- Closes a quick-release wrist from above: keeps the latch plate in, and takes the hand's push.
- Datum: the collar's top face; depths run down from it.
- Collar: bore 48 mm, with a step at 11 mm depth.
- Coupling cup inside: 42.5 mm across, top at 5.05 mm.
- Latch plate on the cup: 1.5 mm thick. It slides 1.9 mm and must stop when its rim is 21.3 mm from the axis, on the button's side.
- Hand plug: 33.92 mm across, with a groove that starts at 3.15 mm depth. The hand's 38 mm neck stops 0.3 mm above the datum.
- Release button: 7 mm across, centred at 4.25 mm depth, moving in to 21.2 mm from the axis. Opposite it, a 4 mm spring at the same depth.
- Three M2.5 screws pass in to the cup at 7.8 mm depth: 47°, 167° and −73° from the button.
- Loads: 500 N down, 152 N up from the latch, 1.4 kN sideways from the plug.
- 500 a year; sweat.

The latch rubs on this ring and the plug knocks it each time the hand goes on, so I choose bare 303 stainless over a coated light alloy. It is turned, then notched and drilled.

The outside is 47.9 mm, an easy fit in the collar, and the ring stands on the collar's step. Its flat top takes the hand's neck: outside the 35 mm lead-in there are 172 mm², so 500 N is 2.9 MPa.

Below a 34 mm bore the ring opens to 42.6 mm at 3.35 mm depth. That roof leaves the 1.5 mm latch a gap of 1.7 mm over the cup, and the 42.6 mm wall is the latch's stop. The short 34 mm land can take the plug's side load: above the plug's groove they touch over 2.15 mm, and 1,400 N on 34 × 2.15 mm is 19 MPa.

A 9 mm notch for the button runs through the full height, with the centre of its round end 23.5 mm from the axis. Where the 7 mm button ends its travel, 21.2 mm from the axis, the round end is 7.7 mm wide. An 8 mm notch would be only 6.5 mm wide there, and the button would strike it at least 0.2 mm before the end of its travel. The notch reaches in to 19 mm from the axis, just to the rim of the hand's neck, so it takes nothing from the 172 mm². A 4.6 mm notch opposite houses the spring and has its own roof.

CAD program (build123d, mm):

```python
"""Retaining ring."""

import math
from collections import namedtuple
from build123d import *

Bore = namedtuple("Bore", "at along d depth kind thread pitch", defaults=("drill", 0, 0))


def polar(r, angle, z=0):
    return r * math.cos(math.radians(angle)), r * math.sin(math.radians(angle)), z


PLUG_D = 34
LATCH_Z = -5
LATCH_T = 1.5
RING_D = 48
RING_END = -11
CUP_D = 42.6
SLIP = 0.1
COLLAR_SCREWS = (-58, 62, 182)
COLLAR_SCREW_Z = -7.8
RELEASE_ANGLE = -15
RELEASE = Rot(0, 0, RELEASE_ANGLE)
LATCH_SPRING_D = 4


def belt(*wheels):
    """The face inside a belt that runs anticlockwise round (x, y, r); a negative r is a hollow, 0 a corner."""
    runs = []
    for (x0, y0, r0), (x1, y1, r1) in zip(wheels, wheels[1:] + wheels[:1]):
        out = math.atan2(y1 - y0, x1 - x0) - math.acos((r0 - r1) / math.hypot(x1 - x0, y1 - y0))
        normal = Vector(math.cos(out), math.sin(out))
        runs.append((Vector(x0, y0) + normal * r0, Vector(x1, y1) + normal * r1))
    edges = []
    for (a, b), (c, _) in zip(runs, runs[1:] + runs[:1]):
        edges.append(Edge.make_line(a, b))
        if (c - b).length > 1e-6:
            edges.append(Edge.make_tangent_arc(b, b - a, c))
    return Face(Wire(edges))


def outline(*corners):
    """The face inside anticlockwise corners (x, y) or (x, y, fillet radius)."""
    wheels = []
    for before, (x, y, *r), after in zip(corners[-1:] + corners[:-1], corners, corners[1:] + corners[:1]):
        here, r = Vector(x, y), sum(r)
        a, b = (Vector(before[:2]) - here).normalized(), (Vector(after[:2]) - here).normalized()
        centre = here + (a + b) * (r / a.cross(b).length) if r else here
        wheels.append((centre.X, centre.Y, math.copysign(r, b.cross(a).Z)))
    return belt(*wheels)


def turned(*corners, mode=Mode.ADD):
    """Revolves a half section (radius, z) about z."""
    return revolve(Plane.XZ * outline(*corners), Axis.Z, mode=mode)


def hole_solid(h):
    r, core = h.d / 2, (h.d - h.pitch) / 2
    flank = {"flat": [(r, h.depth), (0, h.depth)], "cone": [(0, r)],
             "ream": [(r, h.depth), (r - 0.1, h.depth), (r - 0.1, h.depth + 0.5), (0, h.depth + 0.5 + 0.6 * (r - 0.1))],
             "tap": [(r, h.thread), (core, h.thread), (core, h.depth), (0, h.depth + 0.6 * core)]}.get(h.kind, [(r, h.depth), (0, h.depth + 0.6 * r)])
    half = Face(Wire.make_polygon([(x, 0, z) for x, z in [(0, -0.5), (r, -0.5), (r, 0), *flank]]))
    return Plane(h.at, z_dir=h.along) * Solid.revolve(half, 360, Axis.Z).clean()


def drill(holes):
    for h in holes:
        add(hole_solid(h), mode=Mode.SUBTRACT)


def radial(r, d, depth, kind="drill"):
    return [Bore(polar(r, a, COLLAR_SCREW_Z), polar(-1, a), d, depth, kind) for a in COLLAR_SCREWS]


def notch(width, start, end):
    """A round-ended notch on the latch's line, between two distances toward the button."""
    return RELEASE * belt((0, -start, width / 2), (0, -end, width / 2))


LATCH_MID = LATCH_Z + LATCH_T / 2
SPRING_NOTCH, SPRING_ROOM = (LATCH_SPRING_D + 0.6, -16, -26), LATCH_SPRING_D / 2 + 0.15
RING_R, RING_ROOF = (RING_D - SLIP) / 2, LATCH_Z + LATCH_T + 0.15
RING_OUTSIDE = [(RING_R - 0.5, RING_END), (RING_R, RING_END + 0.5), (RING_R, 0)]
RING_INSIDE = [(PLUG_D / 2 + 0.5, 0), (PLUG_D / 2, -1), (PLUG_D / 2, RING_ROOF), (CUP_D / 2, RING_ROOF), (CUP_D / 2, RING_END)]
RING_NOTCHES = [(SPRING_NOTCH, LATCH_MID + SPRING_ROOM), ((9, 23.5, 30), 0.5)]  # notch, and the height of its roof; the round end of the second clears the pressed button
RING_HOLES = radial(RING_R, 2.7, 3.5)

with BuildPart() as p:
    turned(*RING_OUTSIDE, *RING_INSIDE)
    for sizes, roof in RING_NOTCHES:
        extrude(Pos(0, 0, roof) * notch(*sizes), -15, mode=Mode.SUBTRACT)
    drill(RING_HOLES)

result = p.part
```
